Nine of these in a row, at a pitch of 123 mm, carry the mattress in a baby crib. At 20,000 cribs, that is 180,000 a year.

- It spans two parallel rails, 20 mm thick and 28 mm high, whose inner faces are 571 mm apart.
- Its ends are glued into pockets in those faces, routed to suit the slat. Each pocket can take 12 mm of it.
- It sits at the rails' mid-height and must not stand above them.
- A jumping child can put 300 N on the middle of one slat, with no help from its neighbours.
- The air is that of a heated bedroom, with an occasional spill.
- Cost matters, because of the number.

A crib needs 14 of these slats, not nine, for the reason given below. With 280,000 a year, the slat should need no work beyond moulding, one saw cut and paint. It is a plain beech strip, 28 x 15 mm and 595 mm long, which is the 571 mm span plus 12 mm in each rail.

Its long edges are full half-rounds. They fit the round ends that a router leaves in the pockets, so the slat needs no shoulders or tenons, and no corner has to be squared.

The thickness comes from the jump. Taking the ends as free to turn, 300 N at mid-span gives 42.8 Nm. The section's 819 mm³ brings that to 52 MPa, against about 105 MPa for beech. At 12 mm thick the stress would be 77 MPa, too little reserve for a blow.

Lying at the rails' mid-height, its top is 6.5 mm below theirs.

Nine slats are too few. They leave gaps of 95 mm, where EN 716 allows 60 mm in a cot's base, and about as much between the last slats and the crib's ends, where it allows 25 mm. A child's leg can slip through and be trapped if the mattress shifts. The base therefore takes 14 of these slats at a pitch of 87.5 mm, which leaves gaps of 59.5 mm. At the ends it leaves about 17 mm to the posts, and 22 mm to the end panels' slats when the base is at its upper level. A pitch of 87 mm would leave 25.5 mm there.

The designer of the base rails is asked for 14 pockets in each rail instead of nine, centred on its length, at a pitch of 87.5 mm, give or take 0.2 mm. The rails' screws can stay, as they still fall between slats. The slat fits the new pockets as it is, but the number rises from the brief's 180,000 to 280,000 a year. A base with only nine slats must not be made.

The part in CadQuery (millimetres):

```python
"""Base slat."""

import cadquery as cq

OUTSIDE_W = 660
RAIL_T = 20
RAIL_INSET = 4
RAIL_Y = OUTSIDE_W / 2 - RAIL_INSET - RAIL_T / 2
BASE_SLAT_W, BASE_SLAT_T = 28, 15  # one slat alone bears a child's jump
BASE_ENTRY = 12
BASE_PLAY = 0.5
BASE_Y = RAIL_Y - RAIL_T - BASE_PLAY
BASE_SLAT_L = 2 * BASE_Y - RAIL_T + 2 * BASE_ENTRY
length = BASE_SLAT_L
w = BASE_SLAT_W
t = BASE_SLAT_T

result = cq.Workplane("XY").slot2D(w, t).extrude(length)
```
